Needed: the second reduction gear of a toy servo, 200,000 a year. It turns on a fixed steel pin of Ø0.8 mm. Z is measured from the Ø2 boss under it, and another gear on the same pin starts at Z 2.15.

1. It is driven by an 8-tooth pinion, module 0.2, shift +0.5, tip Ø2.14, Z 0.05 to 0.9, at 4.0 mm centres, backlash 0.03.
2. It drives a 33-tooth wheel, module 0.2, shift -0.4, tip Ø6.8, Z 0.9 to 1.9, at 4.2 mm centres, backlash 0.02. Pressure angle is 20° for both.
3. A screw boss in the case comes within 3.42 mm of the axis.
4. At 4.8 V it carries 3.0 mN·m when stalled and turns at up to 2,450 rpm, greased. Drag must stay low.

With 4.0 mm centres and an 8-tooth driver the wheel has 32 teeth; 4.2 mm and a 33-tooth mate leave 9 for the pinion. The wheel's tips at 3.3 mm radius pass the screw boss by 0.12 mm.

The wheel is 0.6 mm thick, inside the driver's length. The pinion runs on up to Z 2.1, past both faces of the wheel that it drives, and leaves 0.05 mm of play at each end of the gear.

At stall the pinion pushes with 3.0 / 0.9 = 3.3 N. I estimate about 30 MPa at the roots, still to be tested, which damp PA6 bears. The rim over the bore is 0.33 mm and leans on the pin.

The bore has 0.04 mm of play to keep drag low. Three gate wells lie 1.85 mm or more from the axis, well outside the boss that the gear stands on.

The model, in CadQuery:

```python
"""Second gear, wheel down. Its z = 0 is the wheel's lower face, which is Z 0.05 in the brief; LOW_WHEEL_Z and the heights that follow from it count from the bottom of the case."""

from math import acos, cos, degrees, hypot, radians, sin, sqrt, tan
import cadquery as cq

END_PLAY = 0.05
FAST_RUN_PLAY = 0.04  # on the axles of the two fast gears, which have no torque to spare for a tight bore
STAGES = [
    (9, 22, 0.2, 0.4, 2.32, 4.64, 0.6, 0.04),
    (8, 32, 0.2, 0.5, 2.14, 6.6, 0.6, 0.03),
    (9, 33, 0.2, 0.4, 2.34, 6.8, 1, 0.02),
    (8, 20, 0.3, 0.3, 3.17, 6.3, 1.6, 0.02),
    (8, 20, 0.3, 0.2, 3.15, 6.32, 2.9, 0.01),
]
PINION_TEETH, WHEEL_TEETH, MODULE, SHIFT, PINION_TIP_D, WHEEL_TIP_D, FACE, BACKLASH = zip(*STAGES)
CENTRES = [module * (pinion + wheel) / 2 for pinion, wheel, module, *_ in STAGES]
PRESSURE_ANGLE = 20
TIP_CLEARANCE = 0.25  # in modules
GATES, GATE_INSET, GATE_WELL_D, GATE_WELL = 3, 1.1, 0.7, 0.2  # wells for the gate stubs, so far inside each wheel's tips
LOW_WHEEL_Z, WHEEL_GAP = 11.75, 0.25
WHEEL_Z = [LOW_WHEEL_Z + FACE[1] + WHEEL_GAP] + [LOW_WHEEL_Z + sum(FACE[1:n]) + (n - 1) * WHEEL_GAP for n in range(1, len(STAGES))]
GEAR_FOOT = [LOW_WHEEL_Z, *WHEEL_Z[1:4]]
GEAR_TOP = [WHEEL_Z[0] + FACE[0], WHEEL_Z[3] - END_PLAY, WHEEL_Z[4] - END_PLAY, WHEEL_Z[4] + FACE[4]]
PIN_D = 0.8
PIN_CHAMFER = 0.1


def polar(radius, angle):
    return radius * cos(radians(angle)), radius * sin(radians(angle))


def half_tooth(stage, teeth, shift, r):
    """Half the angle that an involute tooth fills at radius r."""
    pitch_r, pressure = teeth * MODULE[stage] / 2, radians(PRESSURE_ANGLE)
    thickness = MODULE[stage] * (radians(90) + 2 * shift * tan(pressure)) - BACKLASH[stage] / 2
    roll = acos(pitch_r * cos(pressure) / r)
    return degrees(thickness / (2 * pitch_r) + tan(pressure) - pressure - tan(roll) + roll)


def tooth_plan(stage, teeth, shift, tip_r, mate_teeth, mate_r):
    """Involute spur gear with one tooth on +X; under the working flank it follows the path of the mate's tip, and ends in a round root."""
    centres, pressure, step, ratio = CENTRES[stage], radians(PRESSURE_ANGLE), 360 / teeth, mate_teeth / teeth
    base_r = teeth * MODULE[stage] / 2 * cos(pressure)
    start_r = hypot(base_r, centres * sin(pressure) - sqrt(mate_r ** 2 - (base_r * ratio) ** 2))
    deep_r = centres - mate_r
    root_r = deep_r - TIP_CLEARANCE * MODULE[stage]

    def root_point(share):
        r = deep_r + share * (start_r - deep_r)
        here, there = (acos((centres ** 2 + a ** 2 - b ** 2) / (2 * centres * a)) for a, b in ((r, mate_r), (mate_r, r)))
        swept = degrees(abs(here - there * ratio) + BACKLASH[stage] / (2 * r)) + ratio * half_tooth(stage, mate_teeth, -shift, mate_r)
        return r, step / 2 - swept

    flank = [start_r + (tip_r - start_r) * (n / 4) ** 2 for n in range(5)]
    points = [root_point(0.3), root_point(0.6), *[(r, half_tooth(stage, teeth, shift, r)) for r in flank]]
    foot_r, foot = points[0]
    plan = cq.Workplane("XY").moveTo(*polar(foot_r, -foot))
    for at in (k * step for k in range(teeth)):
        rise = [polar(r, at - angle) for r, angle in points]
        fall = [polar(r, at + angle) for r, angle in reversed(points)]
        for n in (0, 2, 4):
            plan = plan.threePointArc(rise[n + 1], rise[n + 2])
        plan = plan.threePointArc(polar(tip_r, at), fall[0])
        for n in (0, 2, 4):
            plan = plan.threePointArc(fall[n + 1], fall[n + 2])
        plan = plan.threePointArc(polar(root_r, at + step / 2), polar(foot_r, at + step - foot))
    return plan.close()


def wheel_plan(stage):
    return tooth_plan(stage, WHEEL_TEETH[stage], -SHIFT[stage], WHEEL_TIP_D[stage] / 2, PINION_TEETH[stage], PINION_TIP_D[stage] / 2)


def pinion_plan(stage):
    return tooth_plan(stage, PINION_TEETH[stage], SHIFT[stage], PINION_TIP_D[stage] / 2, WHEEL_TEETH[stage], WHEEL_TIP_D[stage] / 2)


def gate_spots(stage):
    """Where a wheel is gated: in a ring outside the face that it runs on."""
    return [polar(WHEEL_TIP_D[stage] / 2 - GATE_INSET, 360 * k / GATES) for k in range(GATES)]


stage = 1
bore_d = PIN_D + FAST_RUN_PLAY

pinion = pinion_plan(stage + 1).extrude(GEAR_TOP[stage] - GEAR_FOOT[stage] - FACE[stage]).translate((0, 0, FACE[stage]))
gate_wells = cq.Workplane("XY").pushPoints(gate_spots(stage)).circle(GATE_WELL_D / 2).extrude(GATE_WELL)

result = (
    wheel_plan(stage)
    .extrude(FACE[stage])
    .union(pinion)
    .cut(gate_wells)
    .faces(">Z")
    .workplane(origin=(0, 0, 0))
    .hole(bore_d)
    .faces("<Z")
    .edges(cq.selectors.NearestToPointSelector((0, 0, 0)))
    .chamfer(PIN_CHAMFER)
)
```
